A bearing carrier plugs into its conveyor frame on two parallel pins, and we need 800 of them a year. Starting from the pin's inner end, the first 30 mm sit in a 9.97 H7 hole with a flat floor, reamed for 29.5 mm and 9.8 mm across below that, where an M6 set screw comes in from the side 7 mm from the end; the rest slides in a 10 H8 socket 50 mm deep. The carrier moves out by 20 mm to tension the belt and at least 20 mm must stay in the socket, the worst load is 170 N across the pin 20 mm clear of the carrier, and the pin must stay in the carrier when the unit is pulled out of the frame, in a dusty hall at 0 to 40 °C.

Take-up of 20 mm plus 20 mm of engagement asks for at least 40 mm outside the carrier. I give it 45, so 24 mm of full diameter stays in the socket, and the pin is 75 mm long.

One diameter, 9.96 mm, suits both the carrier's slip fit and the sliding fit in the frame. The pin can therefore be ground centreless in one pass, after its ends and neck are turned on bright stainless bar.

The neck is 8 mm across and 7 mm wide, centred on the set screw. Its walls hold the pin against pulling out, and a mark left by the screw stays below the sliding diameter. Chamfers of 1 mm lead in at both ends and let the inner end pass the unreamed last 0.5 mm of the hole.

Bending at the carrier's face is 170 N × 20 mm / 97 mm³ = 35 MPa. Even if all of it reached the neck, it would be 68 MPa.

The part in build123d (millimetres):

```python
"""Guide pin."""

from build123d import *

REAR = 52
PIN_SIZE = 10
PIN_IN = 30
LOCK_X = 29
PIN_D = PIN_SIZE - 0.04  # within e8: the pair slides in the frame's 10 H8 sockets
PIN_OUT, PIN_CHAMFER = 45, 1
NECK_D, NECK_W = 8, 7  # takes the set screw
PIN_L = PIN_IN + PIN_OUT
NECK_Z = LOCK_X - (REAR - PIN_IN) - NECK_W / 2
UP = (Align.CENTER, Align.CENTER, Align.MIN)


def ring(bore, outside, width):
    with BuildPart() as plain:
        Cylinder(outside / 2, width, align=UP)
        Hole(bore / 2)
    return plain.part


with BuildPart() as pin:
    Cylinder(PIN_D / 2, PIN_L, align=UP)
    chamfer(pin.edges().filter_by(GeomType.CIRCLE), PIN_CHAMFER)
    with Locations((0, 0, NECK_Z)):
        add(ring(NECK_D, PIN_SIZE, NECK_W), mode=Mode.SUBTRACT)

result = pin.part
```
